Nitrogen, hydrogen and exhaust pass from station to station along the back of a pressure reactor, and this part spans one interval. It joins two twin-ferrule fittings for 6.35 mm tube, whose centres are 235 mm apart on one line; in each, the tube seats 11.8 mm from the centre, at the bottom of a socket 15.2 mm deep. With the supply relief valve blowing, the pressure reaches 176 bar. Solvent vapour may condense inside. With three lines and five intervals, 300 are made a year.

At 176 bar, hydrogen calls for seamless tube, and the fittings call for an exact outside diameter of 6.35 mm. The free choices are the alloy and the wall.

I choose 316, which stands up to solvent condensate, with a 0.9 mm wall. The bore is then 4.55 mm, and the hoop stress is 17.6 × (3.175² + 2.275²)/(3.175² − 2.275²) = 55 MPa, a low value for 316. The wall is also stout enough for the ferrules to bite without crushing it.

The length is 235 − 2 × 11.8 = 211.4 mm, so both ends reach the bottom of their sockets. The tube is sawn square and left straight. With no bends, welds or threads, one cut length serves all three gases, and its joints can be undone.

The model, in FreeCAD:

```python
"""Gas main. A straight tube along z."""

import FreeCAD as App
import Part
from FreeCAD import Vector

PITCH = 235
T4 = 6.35
WALL = 0.9
INSERT = 15.2
REACH = 27
SEAT = REACH - INSERT

d, length = T4, PITCH - 2 * SEAT
pipe = Part.makeCylinder(d / 2, length).cut(Part.makeCylinder(d / 2 - WALL, length))

result = pipe
Part.show(result)
```
